Each end of a meter's moving coil needs a small staff that joins the coil to its steel pivot. Heights are from the seat on the coil.

- Seat: 3.44 mm across, cut into the two 0.15 mm cheeks of the coil's anodised aluminium carrier. Between the cheeks, and level with the seat, lies the winding of enamelled copper wire, 2.7 mm wide.
- A pointer or shim, 0.2 mm thick with a 1.52 mm hole, goes on first. Its balance weights hang 0.6 mm below it and must clear the coil's cheeks, which rise 0.15 mm above the seat.
- Next, a brass spring collet, 1.37 mm tall, 1.8 mm across, bore 1.52 mm. Both must be held fast.
- Pivot: 0.6 mm steel, its tip at 3.8 mm.
- The bearing's mouth is at 3.4 mm.
- The collet is live and must be insulated from the coil's carrier.
- Everything turning weighs under 0.4 g and rides on the pivots; keep this light.
- 40,000 a year.

Weight points to aluminium. I choose 6061 in the T4 temper, soft enough to close on the pivot and to stake. It is turned in one chucking, so foot, hub and pivot hole share an axis.

The foot is 3.4 mm across and 0.3 mm thick, to fit the seat, where it is cemented. A 2 mm step rises to 1.1 mm and carries the pointer there, which leaves 0.35 mm between weights and cheeks. The 1.5 mm hub takes pointer and collet, and its end is spread to a 1.8 mm rim that traps both. The rim ends at 2.85 mm, 0.55 mm short of the bearing.

The pivot hole is 0.6 mm across and 1.8 mm deep, three diameters, so the pivot stands straight. The 0.45 mm wall round it can be swaged. The part is left bare and is live with the collet, so the seat's anodising and the cement insulate it from the carrier, and the wire's enamel and the cement from the winding under the foot.

CAD program (FreeCAD, mm):

```python
"""Pivot base. Its end is staked over collet and pointer, before it is cemented to the coil."""

from math import radians, tan
import FreeCAD as App
import Part
from FreeCAD import Vector

FORMER = 12
WINDING_T = 0.3
FOOT_D = 3.4
FOOT_T = 0.3
STEP_D = 2
STEP_TOP = 1.1
HUB_D = 1.5
HUB_H = 1.75
PIVOT_D = 0.6
PIVOT_DEEP = 1.8
SPRING_W = 0.32
SPRING_Z = 8.65
COLLET_D = 1.8
COIL_END = FORMER / 2 + WINDING_T
CROSS_Z = COIL_END + STEP_TOP
HUB_TOP = CROSS_Z + HUB_H
COLLET_TOP = SPRING_Z + SPRING_W


def staff(*end):
    """A pivot base, with these corners at the end of its hub."""
    r, floor = PIVOT_D / 2, STEP_TOP + HUB_H - PIVOT_DEEP
    points = [(0, 0), (FOOT_D / 2, 0), (FOOT_D / 2, FOOT_T), (STEP_D / 2, FOOT_T), (STEP_D / 2, STEP_TOP), (HUB_D / 2, STEP_TOP), *end,
              (r, end[-1][1]), (r, floor), (0, floor - r * tan(radians(20))), (0, 0)]
    profile = Part.Face(Part.makePolygon([Vector(x, 0, z) for x, z in points]))
    return profile.revolve(Vector(0, 0, 0), Vector(0, 0, 1), 360)


neck, top = COLLET_TOP - COIL_END, HUB_TOP - COIL_END

result = staff((HUB_D / 2, neck), (COLLET_D / 2, neck), (COLLET_D / 2, top))
Part.show(result)
```
